- Holds six 1 L bottles (101 mm across, 100 N in all) on top of an instrument and catches a broken one, above live electrics.
- Datum: top of the steel deck z = 0, centre of the opening x = y = 0.
- Opening: 517.5 wide and 368.8 from front to back. The lowest walls round it end at z 46.
- A foam strip, 4 thick before squeezing, seals the edge all round.
- Separate supports will be cemented underneath, between the floor and the deck.
- Spills leave at the back through a bonded spout with a 6 mm bore. Its axis is at z 12.5, 168.75 right of centre seen from behind, and its flat plate is 42.5 wide.
- Liquids: salt buffers, 1 M sodium hydroxide, 20% ethanol.
- 600 a year; little money for tooling.

A shallow tray about half a metre wide suits vacuum forming: one tool, no second half, and ABS sheet that stands up to dilute hydroxide and ethanol. The wall is 2.8 mm, with 4° of draft and generous corner radii so that the sheet doesn't thin too much.

The basin is 470 × 328 mm at its foot and 43 high, which takes six bottles in three columns and holds about 4.5 L. Its brim stops 2.9 mm from the walls all round and squeezes the 4 mm foam.

A level floor would keep a puddle, so this one falls 1° to the back. There its surface is about 1 mm above the lower edge of the drain hole. A sump of 66 × 26 mm lies round the drain and is the only place that keeps liquid, about 8 mL. With 10 mm corners it leaves 46 mm of flat wall for the 42.5 mm spout plate.

The model, in build123d:

```python
"""Tray."""

from math import radians, tan
from build123d import *

GAUGE, SKIN = 2, 1.2  # thickness of the side and front walls; of the rear wall
LEFT = -256.5
RIGHT = 265
DEPTH = 372
IN_LEFT, IN_RIGHT, IN_FRONT = LEFT + GAUGE, RIGHT - GAUGE, DEPTH - GAUGE
WINDOW_AT = (173, 547.5)
TRAY, TRAY_AT, TRAY_WALL, TRAY_DRAFT = (470, 328, 43), ((IN_LEFT + IN_RIGHT) / 2, (SKIN + IN_FRONT) / 2), 2.8, 4
FOAM_GAP = 2.9
FLOOR_UP, FALL, SUMP = 7.6, 1, (66, 26)  # the floor stands 1 over the drain's sill and falls to it; only the sump keeps some mL
BRIM = (IN_RIGHT - IN_LEFT - 2 * FOAM_GAP, IN_FRONT - SKIN - 2 * FOAM_GAP)
DRAIN_X = WINDOW_AT[0]
DRAIN_H = 12.5
DRAIN_D = 6
CUT = Mode.SUBTRACT


def turned(steps, mode=Mode.ADD):
    """Revolves (diameter, z) steps about z at each current location."""
    points = [(0, 0, steps[0][1]), *[(d / 2, 0, z) for d, z in steps if d], (0, 0, steps[-1][1])]
    add(Solid.revolve(Face(Wire.make_polygon(points)), 360, Axis.Z), mode=mode)


def barrel(d, z0, z1, mode=Mode.ADD):
    turned([(d, z0), (d, z1)], mode)


def slab(size, z0, z1, r=0, mode=Mode.ADD, taper=0):
    """A rectangle with corners r, from z0 to z1, at each current location."""
    with BuildSketch(Plane.XY.offset(z0), mode=Mode.PRIVATE) as outline:
        RectangleRounded(*size, r) if r else Rectangle(*size)
    add(extrude(outline.sketch, z1 - z0, taper=taper, mode=Mode.PRIVATE) if not taper else Solid.extrude_taper(outline.face().moved(Pos(0, 0, z0)), (0, 0, z1 - z0), taper), mode=mode)


def tray_floor(y):
    """The height of the floor's underside."""
    return FLOOR_UP + (y + TRAY[1] / 2) * tan(radians(FALL))


def tray_body(inset):
    """The tray's outer shape on a plate, or with its wall as inset the room inside it."""
    (w, d, h), brim = TRAY, TRAY[2] - TRAY_WALL + inset
    with BuildPart() as sump:
        with Locations((DRAIN_X - TRAY_AT[0], (SUMP[1] - d) / 2)):
            slab([side - 2 * inset for side in SUMP], inset, h / 2, 10 - inset, taper=-TRAY_DRAFT)
        fillet(sump.edges().group_by(Axis.Z)[0], 6 - inset)
    with BuildPart() as body:
        slab((w - 2 * inset, d - 2 * inset), inset, brim, 20 - inset, taper=-TRAY_DRAFT)
        split(bisect_by=Plane(Pos(0, 0, tray_floor(0) + inset) * Rot(FALL, 0, 0)))
        fillet(body.faces().sort_by(Axis.Z)[0].edges(), 6 - inset)
        slab((w + 60, d + 60), brim, h + 20)
        fillet(body.faces().filter_by(Plane.XY).sort_by(Axis.Z)[0].inner_wires()[0].edges(), 2 + inset)
        add(sump.part)
    return body.part


DRAIN = Plane((DRAIN_X - TRAY_AT[0], -TRAY[1] / 2 - DRAIN_H * tan(radians(TRAY_DRAFT)), DRAIN_H), x_dir=(1, 0, 0), z_dir=(0, -1, -tan(radians(TRAY_DRAFT)))).location

with BuildPart() as tray:
    add(tray_body(0))
    add(tray_body(TRAY_WALL), mode=CUT)
    slab(BRIM, 0, TRAY[2], mode=Mode.INTERSECT)
    with Locations(DRAIN):
        barrel(DRAIN_D, -5, 1, CUT)

result = tray.part
```
